- In a robot's leaning tower, front and rear rails are joined chiefly by six of these pieces, three on each side.
- Datum: the front rail's centre line, midway between its two bolts. The rear rail's centre line is 260 mm behind it.
- Rails: 25 mm square tube. Each takes two M5 bolts, 25 mm apart along the rail.
- Two of the six also carry an idle roller. Its bearing, 17 mm outside with a 19 mm flange on the roller's side, sits 59 mm behind the datum. It must go in and out by hand.
- About 20 kg hangs on the front rails. A 3 g jolt at the tower's 59 degree slope gives 84 N on each piece, along the rails.
- The robot is at its mass limit.
- Needed: 6 a year; one shape for all places is welcome.

The front rails try to slide along the rear ones, so each plate bends in its own plane like a rung. That suits a flat 5 mm 6061-T6 plate, cut by laser.

Both ends are pads 49 mm wide, which put the edge 12 mm from each bolt's centre. Between them the plate narrows to 30 mm. The bending is nil halfway and grows toward the ends.

One hole of the row, 59 mm from the front rail, is reamed to 17.02 mm with a lead-in, so the bearing slides in by hand. Seven more 17 mm holes in the row save mass. The outermost is 94 mm from the middle: 84 x 94 / 614 mm³ = 13 MPa, so the holes cost nothing that matters.

All six plates get the bearing seat, though only two use it. One drawing and one nest on the sheet then serve every place.

The model, in CadQuery:

```python
"""Tie plate."""

import cadquery as cq

TUBE = 25
HALF = TUBE / 2
M5_HOLE = 5.5
LEAD_IN = 0.4
SLIP = 0.02
IDLER_BEARING = (9, 17, 5, 19, 1.1)
IDLER_SEAT = IDLER_BEARING[1] + SLIP  # the tower's plates slide over their bearings by hand
DEPTH = 260
TOWER_T = 5
BOLT_PITCH = 25
TIE_W, TIE_HOLE_PITCH = 30, 23
ROLLER_T = 59


def pair(middle):
    return middle - BOLT_PITCH / 2, middle + BOLT_PITCH / 2


def symmetric(half):
    """Corners of the right half, from the bottom up, completed by the left half."""
    return half + [(-x, y) for x, y in reversed(half) if x]


PAD = BOLT_PITCH - 0.5

plate = (
    cq.Workplane("XY")
    .polyline(symmetric([(PAD, -HALF), (PAD, HALF), (TIE_W / 2, 22), (TIE_W / 2, DEPTH - 22), (PAD, DEPTH - HALF), (PAD, DEPTH + HALF)]))
    .close()
    .extrude(TOWER_T)
)
plate = plate.edges("|Z and (<X or >X)").fillet(3)
plate = plate.edges("|Z").filter(lambda e: abs(e.Center().x) < TIE_W / 2 + 0.1).fillet(6)

row = [ROLLER_T + k * TIE_HOLE_PITCH for k in (-1, 0, 1, 2)]
plate = (
    plate.faces(">Z")
    .workplane(origin=(0, 0, TOWER_T))
    .pushPoints([(s, t) for s in pair(0) for t in (0, DEPTH)])
    .hole(M5_HOLE)
    .pushPoints([(0, t) for t in row if t != ROLLER_T] + [(0, DEPTH - t) for t in row])
    .hole(IDLER_BEARING[1])
    .pushPoints([(0, ROLLER_T)])
    .hole(IDLER_SEAT)
)

# Chamfers both mouths of the idler's seat
plate = (
    plate.edges("%CIRCLE")
    .filter(lambda e: abs(2 * e.radius() - IDLER_SEAT) < 0.005)
    .chamfer(LEAD_IN)
)

result = plate
```
